Stacked 28 high to 9.8 mm, this sheet forms the four-tooth stator core of a small single-phase fan motor. The core fits over a 10 mm tube and inside a four-pole ring magnet of 24.9 mm bore, and each tooth takes a coil of 29 turns of 0.4 mm wire over 0.7 mm of insulation. Each pole sends about 53 µWb through its tooth at 413 Hz, and the rotor must come to rest where the motor can start, always the same way round; 200,000 motors a year use 5.6 million sheets.

A single-phase motor has dead points, so the core's rim is shaped to park the rotor away from them. Across each pole the radius falls from 12.05 to 11.35 mm, and the air gap widens from 0.4 to 1.1 mm.

The flux sets the iron. A 3.6 mm tooth over 9.8 mm gives 53 / 35.3 = 1.5 T. The ring round the bore carries half of it, so 1.75 mm is enough. That leaves slots from 6.8 to 10.6 mm radius for the coils, with 1.6 mm openings for the wire.

At 413 Hz thick iron would heat up, so the sheet is 0.35 mm electrical steel, M270-35A.

Four half-sheared pegs, 0.2 mm high, press into the next sheet with 0.02 mm of grip. They sit at the tooth roots, where there is most metal. The progressive die can therefore deliver stacks with no welding or riveting. If every sheet had pegs, each stack would lock to the next, so one sheet in every 28, the one at the stack's peg end, has four 1 mm holes right through in place of its pegs and their sockets. The holes take its neighbour's pegs with the same 0.02 mm of grip, and nothing stands out to hold the next stack. The die pierces them with four punches that come in only at every 28th sheet.

CAD program (CadQuery, mm):

```python
"""Lamination."""

import math
import cadquery as cq

TEETH = 4
SHEET_T = 0.35
CORE_BORE = 10.1
LOCK_R, LOCK_D, LOCK_H, LOCK_GRIP = 6, 1, 0.2, 0.02
YOKE_R, TOOTH_W, SHOE_R, CORE_R, SLOT_W, SLOT_CORNER, GAP_TAPER = 6.8, 3.6, 10.6, 12.05, 1.6, 0.5, 0.7


def polar(r, angle):
    return r * math.cos(math.radians(angle)), r * math.sin(math.radians(angle))


def slots():
    """The four winding slots of the core."""
    openings = (
        cq.Workplane("XY")
        .polarArray(SHOE_R + 0.5, 45, 360, TEETH)
        .rect(4, SLOT_W)
        .extrude(SHEET_T)
    )
    return (
        cq.Workplane("XY")
        .circle(SHOE_R)
        .circle(YOKE_R)
        .extrude(SHEET_T)
        .cut(cq.Workplane("XY").rect(2 * CORE_R, TOOTH_W).extrude(SHEET_T))
        .cut(cq.Workplane("XY").rect(TOOTH_W, 2 * CORE_R).extrude(SHEET_T))
        .edges("|Z")
        .fillet(SLOT_CORNER)
        .union(openings)
    )


def pole_faces():
    """The core's rim. The air gap tapers across each pole, so the rotor parks 7 degrees past the dead point, ready to start."""
    rim = cq.Workplane("XY").moveTo(*polar(CORE_R, -45))
    for pole in range(0, 360, 360 // TEETH):
        rim = rim.lineTo(*polar(CORE_R - GAP_TAPER, pole - 45)).threePointArc(
            polar(CORE_R - GAP_TAPER / 2, pole), polar(CORE_R, pole + 45)
        )
    return rim.close()


sheet = (
    pole_faces()
    .extrude(SHEET_T)
    .cut(slots())
    .cut(cq.Workplane("XY").circle(CORE_BORE / 2).extrude(SHEET_T))
)

# half-sheared pegs lock the sheets into a stack, all the same way up
pegs = (
    cq.Workplane("XY", origin=(0, 0, SHEET_T))
    .polarArray(LOCK_R, 0, 360, TEETH)
    .circle((LOCK_D + LOCK_GRIP) / 2)
    .extrude(LOCK_H)
)
sockets = (
    cq.Workplane("XY")
    .polarArray(LOCK_R, 0, 360, TEETH)
    .circle(LOCK_D / 2)
    .extrude(LOCK_H)
)

# one sheet in 28, at the stack's peg end: holes right through, so that the next stack stays separate
end_holes = (
    cq.Workplane("XY")
    .polarArray(LOCK_R, 0, 360, TEETH)
    .circle(LOCK_D / 2)
    .extrude(SHEET_T)
)
end_sheet = sheet.cut(end_holes)

# the other 27
result = sheet.union(pegs).cut(sockets)
```
